- Turns a hand's pull into a push on the links of a bench shear.
- Datum: pivot axis; x parallel to the handle, y up.
- Pivot: a 15.95 mm shank, with 9.6 mm of axial room between frame and washer. A disc spring closes this room on the lever with 1.85 kN, and yields 0.25 mm more before it is flat.
- Links: one each side, 10.1 mm apart, on a 9.94 mm pin at (19.5, -43). They push back with up to 8.5 kN.
- Handle: a loose tube of 20.6 mm bore, axis at y = -46, mouth at x = 63. It needs at least 70 mm of overlap and is pulled with 480 N at x = 523.
- Closed stop: the blade's back, a plane 51.5 mm below the pivot, falling 18.5° toward the handle.
- Open stop: the blade's back rests on the lever 17.5 mm from the pivot.
- Life 100,000 strokes, in a dusty, unheated workshop.
- 3,000 a year, without metal moulds.

The tube's mouth is where the lever works hardest: 480 N × 460 mm = 221 Nm. A round stub of 19.5 mm fits the bore with 1.1 mm to spare, enough to leave it as cast and painted. It bears 221 Nm / 728 mm³ = 300 MPa there, and an estimated 440 MPa with the notch effect, even with an R8 blend into the shoulders. That rules out ductile iron, so the lever is cast in 42CrMo4, then quenched and tempered.

A sand mould parted along the stub gives a symmetric shape with 2° of draft on the rim. The stub ends at x = 140, for 77 mm of overlap. It thins gradually into a flat, cast 11.6 mm thick and milled to 9.6, which fits the pivot and passes between the links. The flat is 36 mm wide beside the stub, where bending is only about 110 MPa.

The eye's 17.5 mm radius forms the open stop, and a flat under the elbow the closed one. Both bores are ground after hardening. The flat's faces are then milled to 9.6 mm too, and kept free of paint at the eye: left as cast, the flat could be 0.5 mm too thick, which is more than the pivot's spring takes up and all the room that the links leave. The blank has 1 mm of stock for this on each face, and a rim rounded by 2 mm, which the milling leaves blunt. The milling runs to x = 50, 2.5 mm past the links. Even if the step at its end doubled the bending stress there, that would be half of the stub's 440 MPa.

CAD program (FreeCAD, mm):

```python
"""Lever."""

import math

import FreeCAD as App
import Part
from FreeCAD import Vector

BLADE_PIVOT, LEVER_PIVOT = (-17, 88), (105, 157)
PIVOT_BORE, PIN_BORE = 16, 10
BLADE_T = 9.6
UPPER_BACK = 17.5
FILLET = 3
LEVER_TILT, LEVER_DRAFT = 18.5, 2
EYE_R, CRANK_ANGLE, ELBOW = 17.5, -71, (19.5, -43)
STUB_D, STUB_Y, STUB_END = 19.5, -46, 140
BAR_W, ELBOW_R = 36, 8
ROOT_R = 8  # blends the stub into its shoulders
SHOULDER, BLEND = (53, 63), (44, 90)  # where the flat narrows to the stub, and where the stub thins to the flat
STOCK, MILL_END = 1, 50  # on each face of the flat, and how far it is milled off: 2.5 past the links

ORIGIN, UP = Vector(0, 0, 0), Vector(0, 0, 1)


def lever_outline():
    """End of the eye's arc, and the corners from there round to its start, each with its radius (< 0 if hollow)."""
    crank = Vector(math.cos(math.radians(CRANK_ANGLE)), math.sin(math.radians(CRANK_ANGLE)), 0)
    flank = Vector(-crank.y, crank.x, 0) * EYE_R
    top, low = STUB_Y + BAR_W / 2, STUB_Y - BAR_W / 2
    knee = flank + crank * ((top - flank.y) / crank.y)
    stop = LEVER_PIVOT[1] - BLADE_PIVOT[1] - UPPER_BACK
    # this flat lands on the blade's back, just past centre
    tilt = math.radians(LEVER_TILT)
    normal = Vector(math.sin(tilt), math.cos(tilt), 0)
    heel = crank * ((normal.dot(flank) - stop) / normal.dot(crank)) - flank
    toe = Vector((-stop - low * normal.y) / normal.x, low, 0)
    corners = [
        (heel, ELBOW_R),
        (toe, ELBOW_R),
        (Vector(SHOULDER[0], low, 0), FILLET),
        (Vector(SHOULDER[1], STUB_Y - STUB_D / 2 + 2, 0), 0),
        (Vector(SHOULDER[1], STUB_Y + STUB_D / 2 - 2, 0), 0),
        (Vector(SHOULDER[0], top, 0), FILLET),
        (knee, -ELBOW_R),
    ]
    return flank, corners


def lever_half():
    """Upper half of the flat, drafted from the parting plane."""
    flank, corners = lever_outline()
    height = BLADE_T / 2 + STOCK
    inset = height * math.tan(math.radians(LEVER_DRAFT))
    rise = UP * height
    eye_scale = 1 - inset / EYE_R

    path = [flank * -1] + [corner for corner, radius in corners] + [flank]
    foot = path[0]
    head = foot * eye_scale + rise
    sides = []
    for (corner, radius), before, after in zip(corners, path, path[2:]):
        a = (corner - before).normalize()
        b = (after - corner).normalize()
        in_a, in_b = UP.cross(a), UP.cross(b)
        mitre = (in_a + in_b) * (1 / (1 + in_a.dot(in_b)))
        if radius:
            centre = corner + mitre * radius
            start, end = centre - in_a * radius, centre - in_b * radius
            start_head = start + in_a * inset + rise
            end_head = end + in_b * inset + rise
        else:
            start = end = corner
            start_head = end_head = corner + mitre * inset + rise
        sides.append(Part.Face(Part.makePolygon([foot, start, start_head, head, foot])))
        if radius:
            slant = Part.LineSegment(start, start_head).toShape()
            sides.append(slant.revolve(centre, a.cross(b), math.degrees(a.getAngle(b))))
        foot, head = end, end_head

    # the last straight runs into the eye
    flank_head = flank * eye_scale + rise
    sides.append(Part.Face(Part.makePolygon([foot, flank, flank_head, head, foot])))
    sides.append(Part.LineSegment(flank, flank_head).toShape().revolve(ORIGIN, UP, 180))

    edges = [edge for side in sides for edge in side.Edges]
    bottom = [edge for edge in edges if edge.BoundBox.ZMax < height / 2]
    top = [edge for edge in edges if edge.BoundBox.ZMin > height / 2]
    caps = [Part.Face(Part.Wire(Part.sortEdges(rim)[0])) for rim in (bottom, top)]
    half = Part.Solid(Part.Shell(sides + caps))

    rim = [edge for edge in half.Edges if edge.BoundBox.ZMin > height / 2]
    return half.makeFillet(1 + STOCK, rim)  # milling leaves the rim blunt


def lever_blank():
    """Parted along the stub."""
    stub = Part.makeCylinder(STUB_D / 2, STUB_END - BLEND[0])
    stub.Placement = App.Placement(
        Vector(BLEND[0], STUB_Y, 0),
        App.Rotation(Vector(0, 1, 0), Vector(0, 0, 1), Vector(1, 0, 0)),
    )
    stub = stub.makeFillet(1.5, [edge for edge in stub.Edges if edge.BoundBox.XMin > STUB_END - 1])

    # the round runs out into the flat
    crest, foot_of_blend = Vector(BLEND[1], 0, STUB_D / 2 + 0.1), Vector(BLEND[0], 0, BLADE_T / 2 + STOCK)
    run, drop = crest.x - foot_of_blend.x, crest.z - foot_of_blend.z
    blend_r = (run**2 + drop**2) / (2 * drop)  # level at the crest
    half = math.asin(run / blend_r) / 2
    middle = Vector(crest.x - blend_r * math.sin(half), 0, crest.z - blend_r * (1 - math.cos(half)))
    corner = Vector(BLEND[0], 0, STUB_D)
    profile = Part.Wire([
        Part.Arc(crest, middle, foot_of_blend).toShape(),
        Part.LineSegment(foot_of_blend, corner).toShape(),
        Part.LineSegment(corner, crest).toShape(),
    ])
    relief = Part.Face(profile).extrude(Vector(0, -2 * BAR_W, 0))
    stub = stub.cut(relief).cut(relief.mirror(ORIGIN, UP))

    upper = lever_half()
    blank = upper.fuse(upper.mirror(ORIGIN, UP)).fuse(stub)
    roots = [
        edge
        for edge in blank.Edges
        if isinstance(edge.Curve, Part.Ellipse) and edge.CenterOfMass.x > SHOULDER[0]
    ]
    return blank.makeFillet(ROOT_R, roots)


# what the mill clears above the flat
milling = Part.makeBox(STUB_END, 2 * STUB_END, STUB_D, Vector(MILL_END - STUB_END, -STUB_END, BLADE_T / 2))
milling = milling.makeFillet(
    1.5,
    [edge for edge in milling.Edges if edge.CenterOfMass.isEqual(Vector(MILL_END, 0, BLADE_T / 2), 1e-4)],
)

pivot_bore = Part.makeCylinder(PIVOT_BORE / 2, 2 * STUB_D, Vector(0, 0, -STUB_D))
pin_bore = Part.makeCylinder(PIN_BORE / 2, 2 * STUB_D, Vector(ELBOW[0], ELBOW[1], -STUB_D))

lever = (
    lever_blank()
    .cut(milling)
    .cut(milling.mirror(ORIGIN, UP))
    .cut(pivot_bore)
    .cut(pin_bore)
)

result = lever
Part.show(result)
```
